We need the front end piece of a 60 mm servo motor, 60,000 a year; it carries the whole 2 kg motor on the machine and holds the front bearing. Measured back from the mounting face, it offers the machine a 50 h7 pilot 3 mm high and four 5.5 mm holes on a 70 mm circle on the diagonals; it takes a 15 x 25 x 5 shaft seal flush with the pilot's front, a 6202 bearing from 4 to 15 mm with a 35 x 1.5 bore circlip behind it and the shaft's 15 x 1 circlip in front of it, from 3 to 4 mm, which goes on through the seal's seat, and the housing's end face at 7.5 mm, with a 54 mm bore, a 51.5 x 1.5 O-ring and M3 threads at (17, 26.3) mm from the axis, seen from behind, repeated every quarter turn. The bearing brings 245 N radially and, along the shaft, up to 128 N forward or about 10 N back, the motor reacts 3.82 N m, it is hosed and runs near 100 C, and the winding begins 20 mm behind the face.

The seats must be true to each other, but the rest is only structure, so I die cast A380 and turn just the mating faces, pilot, seats and spigot. The bearing load is small: 245 / (35 x 11) = 0.6 MPa on its seat.

The casting wants even walls. A solid centre would be 7 mm thick from the pilot's front to the bearing shoulder. A ribbed recess from the front leaves 3.5 mm there, and a moat from behind separates the 42 mm bearing boss from the spigot.

The spigot is 53.97 mm across and 5.5 mm long. Its groove leaves 1.25 mm for the 1.5 mm cord, a squeeze of 0.25 mm. The four M3 screws enter from the front in notches 4 mm deep, so a 3 mm head lies 1 mm under the mounting face. The notches run out to the edge, and the die forms them without slides. Outer walls have 1.5 degrees of draft, recess and notches 4.

CAD program (build123d, mm):

```python
"""Flange."""

from math import cos, radians, sin, tan
from build123d import *

FRAME = 60
PORT = (17, 26.3)
M3_CLEAR = 3.4
LEAD_IN = 0.5
FLANGE_T = 7.5
FLANGE_R = 4.5
PILOT_D, PILOT_H = 50, 3
BOLT_CIRCLE, BOLT_HOLE = 70, 5.5
NOTCH_W, NOTCH_DEPTH = 7.5, 4
CAST_DRAFT, CORE_DRAFT, CAST_R, ROOT_R = 1.5, 4, 1, 0.8
RECESS_DS, RECESS_X, RECESS_RIBS, RECESS_RIB_W = (30, 45), 0.5, 6, 2.5
SEAL_D, SEAL_W, SEAL_X = 25, 5, -PILOT_H
LIP_D, RELIEF_D, RELIEF_W = 23, 30, 1
FRONT_BEARING, FRONT_BEARING_X = (15, 35, 11), 4  # 6202
BORE_CLIP_D, BORE_CLIP_T, CLIP_PLAY = 37, 1.5, 0.1  # DIN 472 35
FRONT_BOSS_D, FRONT_BOSS_X = 42, 18.2
SPIGOT_D, SPIGOT_BORE, SPIGOT_H = 53.97, 48, 5.5
O_RING, O_GROOVE_W, O_GROOVE_AT = (51.5, 1.5), 2, 1.5


def polar(r, angle):
    return r * cos(radians(angle)), r * sin(radians(angle))


def turned(corner, angle):
    """The corner (x, y, ...) turned about the origin."""
    (x, y, *rest), (c, s) = corner, polar(1, angle)
    return x * c - y * s, x * s + y * c, *rest


def around(corners, count):
    """The corners repeated evenly about the origin."""
    return [turned(corner, 360 * k / count) for k in range(count) for corner in corners]


BODY_PORTS = around([PORT], 4)
BOLT_HOLES = around([polar(BOLT_CIRCLE / 2, 45)], 4)


def outline(corners, plane=Plane.XY):
    """A sketch through corners (x, y) or (x, y, radius)."""
    with BuildSketch(plane) as sketch:
        with BuildLine():
            FilletPolyline([c[:2] for c in corners], radius=[c[2] if len(c) > 2 else 0 for c in corners], close=True)
        make_face()
    return sketch.sketch


def half_section(corners):
    """A sketch through corners (r, z), to be revolved about z."""
    return outline(corners, Plane.XZ)


def drafted(sketch, way, angle):
    """A prism from the sketch along the vector way, which narrows by the draft angle as it goes."""
    prisms, along = [], Vector(way).normalized()
    for face in sketch.faces():
        prism = Solid.extrude(face, way)
        walls = [f for f in prism.faces() if abs(f.normal_at().dot(along)) < 0.5]
        prisms.append(prism.draft(walls, Plane(face.center(), z_dir=along), angle))
    return prisms


def spigot_corners(z, way):
    """Outside of a spigot with its O-ring groove, from its root at z to its tip."""
    r, groove = SPIGOT_D / 2, O_RING[0] / 2
    steps = [(r, 0), (r, O_GROOVE_AT), (groove, O_GROOVE_AT), (groove, O_GROOVE_AT + O_GROOVE_W), (r, O_GROOVE_AT + O_GROOVE_W), (r, SPIGOT_H - LEAD_IN), (r - LEAD_IN, SPIGOT_H)]
    return [(radius, z + way * along) for radius, along in steps]


BORE_CLIP_X = FRONT_BEARING_X + FRONT_BEARING[2]
SEAL_SEAT = [(SEAL_D / 2 + LEAD_IN, -PILOT_H), (SEAL_D / 2, LEAD_IN - PILOT_H), (SEAL_D / 2, SEAL_X + SEAL_W), (LIP_D / 2, SEAL_X + SEAL_W)]
BEARING_SEAT = [(FRONT_BEARING[1] / 2 + LEAD_IN, FRONT_BOSS_X), (FRONT_BEARING[1] / 2, FRONT_BOSS_X - LEAD_IN), (FRONT_BEARING[1] / 2, FRONT_BEARING_X),
                (RELIEF_D / 2, FRONT_BEARING_X), (RELIEF_D / 2, FRONT_BEARING_X - RELIEF_W), (LIP_D / 2, FRONT_BEARING_X - RELIEF_W)]


def flange_pockets():
    """What the die cores out of the flange: a ribbed recess in the pilot, a moat round the bearing, four screw notches."""
    with BuildSketch(Plane.XY.offset(-PILOT_H - 1)) as recess:
        Circle(RECESS_DS[1] / 2)
        Circle(RECESS_DS[0] / 2, mode=Mode.SUBTRACT)
        with PolarLocations(sum(RECESS_DS) / 4, RECESS_RIBS):
            Rectangle(RECESS_DS[1] / 4, RECESS_RIB_W, mode=Mode.SUBTRACT)
        fillet(recess.vertices(), 1.5 * CAST_R)
    with BuildSketch(Plane.XY.offset(-1)) as notches:
        for k in range(4):
            with Locations(Rot(Z=90 * k) * Pos(*PORT)):
                SlotCenterPoint((0, NOTCH_W / 2), (0, 0), NOTCH_W)
    with BuildPart() as pockets:
        add(drafted(recess.sketch, (0, 0, RECESS_X + PILOT_H + 1), CORE_DRAFT))
        fillet(pockets.edges().group_by(Axis.Z)[-1], ROOT_R)
        add(drafted(notches.sketch, (0, 0, NOTCH_DEPTH + 1), CORE_DRAFT))
        lean = tan(radians(CAST_DRAFT))
        top, floor = FRONT_BOSS_X + 1, FRONT_BEARING_X
        revolve(half_section([(FRONT_BOSS_D / 2 - lean, top), (FRONT_BOSS_D / 2 + lean * (FRONT_BOSS_X - floor), floor, CAST_R),
                              (SPIGOT_BORE / 2, floor, CAST_R), (SPIGOT_BORE / 2 + 2 * lean * (top - floor), top)]), Axis.Z)
    return pockets.part


with BuildPart() as flange:
    with BuildSketch(Plane.XY.offset(FLANGE_T), mode=Mode.PRIVATE) as plate:
        RectangleRounded(FRAME, FRAME, FLANGE_R)
    add(drafted(plate.sketch, (0, 0, -FLANGE_T), CAST_DRAFT))
    shoulder = (SPIGOT_BORE + FRONT_BOSS_D) / 4
    revolve(half_section([(0, -PILOT_H), (PILOT_D / 2 - LEAD_IN, -PILOT_H), (PILOT_D / 2, LEAD_IN - PILOT_H), (PILOT_D / 2, FLANGE_T), *spigot_corners(FLANGE_T, 1),
                          (shoulder, FLANGE_T + SPIGOT_H), (shoulder, FRONT_BOSS_X), (0, FRONT_BOSS_X)]), Axis.Z)
    add(flange_pockets(), mode=Mode.SUBTRACT)
    revolve(half_section([(0, -PILOT_H), *SEAL_SEAT, *reversed(BEARING_SEAT), (0, FRONT_BOSS_X)]), Axis.Z, mode=Mode.SUBTRACT)
    with BuildSketch(Plane.XY.offset(BORE_CLIP_X)):
        Circle(BORE_CLIP_D / 2)
    extrude(amount=BORE_CLIP_T + CLIP_PLAY, mode=Mode.SUBTRACT)
    with Locations(BOLT_HOLES):
        Hole(BOLT_HOLE / 2)
    with Locations(BODY_PORTS):
        Hole(M3_CLEAR / 2)

result = flange.part
```
